- Rear wall of the sheet housing over an indexer's motor, valve and air-over-oil booster.
- Origin: lower corner at the mounting-flange end; x along, z up.
- Joins the edges of the other 2.5 mm walls and, at x = 0, the face of a 7 mm flange, coolant-tight. Their outer faces run from x = 0 to 311.4 and from z = 0 to 255. Over the first 89.4 mm the roof steps down to z = 213. The roof's bends have 5 mm outer and 2.5 mm inner radii.
- Booster, 1.5 kg: M5 threads at x = 136.4 and 272.4, z = 168 and 208.
- Terminal strip: M4 threads at x = 244.4 and 290.4, z = 115.
- Vent plug M12 with a lock nut inside, at x = 284.4, z = 16, for the valve's exhaust.
- Fitters handle it. The shop's tumbler takes nothing over 300 mm long.
- 400 a year.

This wall is a flat lid for the welded box, so it needs no bends: one laser-cut blank of S235, 2.5 mm thick like the sheets it is welded to.

Its outline follows the outer faces of the other walls, including 5 mm radii at the roof's two outer bends and 2.5 mm in the step. The blank therefore closes over their edges, and the seam runs round the outside where a torch can reach it.

The holes are plain clearance: four of 5.5 mm for the booster, two of 4.5 mm for the terminal strip and one of 12.5 mm for the vent. Booster and strip have their own threads, so nothing is tapped in thin sheet.

At 311 mm the blank is too long for the tumbler. Its edges are broken on the mill instead. Paint follows welding.

The part in build123d (millimetres):

```python
"""Cover back, drawn in its place on the indexer: the brief's origin is at x = 100.6, z = 10, and the outer face at y = 180."""

from math import radians, tan
from typing import NamedTuple
from build123d import *

CLEAR = {3: 3.4, 4: 4.5, 5: 5.5, 6: 6.6, 8: 9}


class Holes(NamedTuple):
    """Like holes under a plane. Tapped ones are drawn at the major diameter."""

    plane: Plane
    places: list
    d: float
    depth: float  # of the full diameter, or of the thread
    pitch: float = 0
    through: bool = False
    seat: tuple = ()  # counterbore: diameter, depth
    reamed: bool = False
    flat: bool = False  # a blind hole with a flat floor

    @property
    def core(self):
        return round((self.d - self.pitch) * 4) / 4 if self.d > 13 else round(self.d - self.pitch + 0.001, 1)

    @property
    def drilled(self):
        return self.depth + (0 if self.through else 2 * self.pitch + self.reamed)

    def at(self, lift=0.0):
        return [self.plane.location * Pos(u, v, lift) for u, v in self.places]


def passing(plane, places, size, depth, seat=()):
    return Holes(plane, places, CLEAR[size], depth, through=True, seat=seat)


def grid(us, vs):
    return [(u, v) for u in us for v in vs]


def chamfered(profile):
    """The corners of a profile; a third number breaks its corner by so much."""
    points = []
    for k, (u, v, *edge) in enumerate(profile):
        if edge:
            sides = [Vector(p[0] - u, p[1] - v).normalized() * edge[0] for p in (profile[k - 1], profile[(k + 1) % len(profile)])]
            points += [(u + s.X, v + s.Y) for s in sides]
        else:
            points.append((u, v))
    return points


def half_section(profile, grooves=()):
    """The sketch of a turned piece; a groove is (face radius, root radius, z, width)."""
    with BuildSketch(Plane.XZ) as sketch:
        Polygon(*chamfered(profile), align=None)
        for face, root, z, width in grooves:
            with Locations(((face + root) / 2, z + width / 2)):
                Rectangle(abs(face - root), width, mode=Mode.SUBTRACT)
    return sketch.sketch


def rounded(corners, plane=Plane.XY):
    """The sketch of an outline; a third number is its corner's radius."""
    with BuildSketch() as sketch:
        Polygon(*[c[:2] for c in corners], align=None)
        for u, v, *r in corners:
            if r:
                fillet(sketch.vertices().sort_by_distance((u, v, 0))[0], r[0])
    return plane * sketch.sketch


def drill(*sets):
    """Sinks holes into the piece that is being built."""
    for h in sets:
        r, core = h.d / 2, h.core / 2 if h.pitch else h.d / 2 - 0.05 * h.reamed
        mouth = [(h.seat[0] / 2, 0), (h.seat[0] / 2, -h.seat[1]), (r, -h.seat[1])] if h.seat else [(r, 0)]
        floor = [(0, -h.depth)] if h.through or h.flat else [(core, -h.depth), (core, -h.drilled), (0, -h.drilled - core * tan(radians(20)))]
        with BuildPart(mode=Mode.PRIVATE) as tool:
            revolve(half_section(list(dict.fromkeys([(0, 0), *mouth, (r, -h.depth), *floor]))), Axis.Z)
        with Locations(*h.at()):
            add(tool.part, mode=Mode.SUBTRACT)


def front(y):
    return Plane.XZ.offset(-y)


def rear(y):  # places are (z, x)
    return Plane.ZX.offset(y)


BODY_RIGHT = 92
WALL = 2.5
MOUNT_AT = BODY_RIGHT + 1.6
MOUNT_T = 7
COVER_AT = MOUNT_AT + MOUNT_T
COVER_BACK = 180
COVER_BOTTOM = 10
COVER_STEP = 223
COVER_TOP = 265
RISER = 190
COVER_END = 412
VENT = (26, 385)
VENT_THREAD = (12, 1.5)
BOOSTER_X = 225
BOOSTER_Z = 198
BOOSTER_L = 160
BOOSTER_CAP = 24
AIR_X = BOOSTER_X + BOOSTER_L - BOOSTER_CAP / 2
BOOSTER_PLACES = grid((BOOSTER_Z - 20, BOOSTER_Z + 20), (BOOSTER_X + BOOSTER_CAP / 2, AIR_X))
TERMINAL_X = 368
TERMINAL_Z = 125
TERMINAL_PLACES = grid((TERMINAL_Z,), (TERMINAL_X - 23, TERMINAL_X + 23))
SIDE_OUTLINE = [(COVER_AT, COVER_BOTTOM), (COVER_END, COVER_BOTTOM), (COVER_END, COVER_TOP, 2 * WALL), (RISER, COVER_TOP, 2 * WALL), (RISER, COVER_STEP, WALL), (COVER_AT, COVER_STEP)]
BOOSTER_HOLES, TERMINAL_HOLES = passing(rear(COVER_BACK), BOOSTER_PLACES, 5, WALL), passing(rear(COVER_BACK), TERMINAL_PLACES, 4, WALL)
VENT_HOLE = Holes(rear(COVER_BACK), [VENT], VENT_THREAD[0] + 0.5, WALL, through=True)  # lets out the valve's exhaust

with BuildPart() as part:
    extrude(rounded(SIDE_OUTLINE, front(COVER_BACK)), WALL)
    drill(BOOSTER_HOLES, TERMINAL_HOLES, VENT_HOLE)

result = part.part
```
